We need the seat on which each leg drive of a motion ride hangs; 120 a year. Datum is the drive's output shaft, x sideways and y up.

The drive's bracket is 10 mm plate, 140 wide at its foot. It comes with four countersunk M10 x 20 screws at (-52, -118), (-20, -137), (18, -118) and (52, -137), and two 8 mm dowels, 20 long, at (-54, -141) and (54, -116). Behind lies the base's beam, a welded steel box section 40 high with R7.5 corners, whose top is 106 below the shaft.

In use the leg pushes or pulls up to 2.3 kN vertically, 69 mm out from the mounting face and up to 117 mm to one side of the shaft. A drive must return to its place after a swap on site. Dry, indoors.

This is a flat pad welded to the beam's side, so I laser cut it from S235, which welds to the frame without fuss. It is 140 x 48 mm, as wide as the bracket's foot. It stands 6 mm below the beam and 2 mm above it, so the weld runs in the groove that the beam's round corners leave. The lower groove begins 138.5 mm below the shaft, and the hole of the dowel at (-54, -141) reaches down to 145, so it opens 6.5 mm into the groove. A weld there would run into the hole and keep the dowel from its depth. So I leave the lower weld out from the pad's end at x = -70 to x = -44, which is 10 mm past that dowel's middle; on the dowel's other side there is room for only 6 mm of weld, too short to count. The other 114 mm are welded. The leg's force acts 81 mm out from the beam, and with the two welds some 35 mm apart it pulls 5.3 kN on the lower one: 16 MPa at a throat of 3 mm, which is little. The lower screws' holes reach down to 142, where the groove is 0.9 mm wide. A little weld at their backs does no harm, as the screws end 2 mm short of it. The model below shows only the plate, without its welds.

The thickness is 12 mm. The M10 screws reach 10 mm past the bracket, so they get a full diameter of thread and end 2 mm short of the beam's wall. The dowels sit 12 mm deep and leave 8 mm for the bracket.

The leg's force, 69 mm out, makes 2.3 kN x 69 mm = 159 N m of prying. Taken about the lower edge, that is about 2 kN in each upper screw, which is little for M10. The dowels set the position and take the twist, at most 3.6 kN or 71 MPa, so holes are tapped and reamed in one jig.

The part in build123d (millimetres):

```python
"""Drive stand."""

from build123d import *

STAND_T, STAND_W, STAND_Y = 12, 140, (-152, -104)  # a drive hangs on its two dowels and is screwed to it; y from its shaft
DRIVE_SCREWS = [(-52, -118), (-20, -137), (18, -118), (52, -137)]
DOWELS = [(-54, -141), (54, -116)]  # the first one's hole opens into the lower weld's groove: no weld there from x = -70 to -44
DOWEL_D = 8


def plate(outline, thick, holes=(), corner=0):
    """Flat plate about z = 0; holes are (x, y, d)."""
    with BuildPart() as part:
        with BuildSketch() as flat:
            Polygon(*outline, align=None)
            if corner:
                fillet(flat.vertices(), corner)
            for x, y, d in holes:
                with Locations((x, y)):
                    Circle(d / 2, mode=Mode.SUBTRACT)
        extrude(amount=thick / 2, both=True)
    return part.part


low, high = STAND_Y
holes = [(x, y, 10) for x, y in DRIVE_SCREWS] + [(x, y, DOWEL_D) for x, y in DOWELS]

result = plate([(-STAND_W / 2, low), (STAND_W / 2, low), (STAND_W / 2, high), (-STAND_W / 2, high)], STAND_T, holes, 6)
```
